Eight brackets hold the guide rails of a cutting gantry to the ends of a water tank with 8 mm steel walls. This part lies between one bracket and the wall; 960 are needed each year. The bracket's back face is 200 mm wide and 329 mm high, and its plate is 16 mm thick. Six M12 x 35 screws pass through it, 65 mm either side of its centre line and 35, 155 and 275 mm above its lower edge. The worst load is 6 kN downward, 290 mm out from the bracket's back face. The tank must stay watertight, and brackets must be removable with the tank full.

Screws through the tank wall would mean 48 possible leaks on each machine. So the threads go into a thick pad that is tapped first and then welded to the wall all round; no hole enters the tank, and a bracket can come off with water behind it.

The screws reach 35 - 16 = 19 mm past the bracket, so the pad is 20 mm thick and they stop 1 mm short of the wall. That also gives M12 more than one and a half diameters of thread.

The bracket tends to turn about its lower edge with 6 kN x 290 mm = 1.74 kN m. Shared by distance, each top screw pulls about 2.4 kN, or 28 MPa on its stress area.

The pad is 220 x 355 mm, wider than the bracket by 10 mm on each side and taller by 10 and 16 mm, with 6 mm corners so the weld runs round without a stop. It is laser-cut S235.

CAD program (CadQuery, mm):

```python
"""Wall pad, drawn where it sits in height and depth: z is up from the floor, with the bracket's lower edge at z = 255.
x runs from the bracket's centre line, and y outward from the tank's middle, with the wall's outer face at y = 1775."""

import cadquery as cq

TANK_HALF = 1775
BEAM_Z = 590
BRACKET_W = 200
BRACKET_Z = 255
WALL_PAD_T = 20
WALL_BOLTS = [(x, z) for x in (-65, 65) for z in (290, 410, 530)]


def make_wall_pad():
    """Tapped before it is welded on all round, so that no hole enters the tank."""
    return (
        cq.Workplane("XZ", origin=(0, TANK_HALF, 0))
        .moveTo(0, (BRACKET_Z + BEAM_Z) / 2)
        .rect(BRACKET_W + 20, BEAM_Z - BRACKET_Z + 20)
        .extrude(-WALL_PAD_T)
        .edges("|Y")
        .fillet(6)
        .pushPoints(WALL_BOLTS)
        .hole(12)
    )


result = make_wall_pad()
```
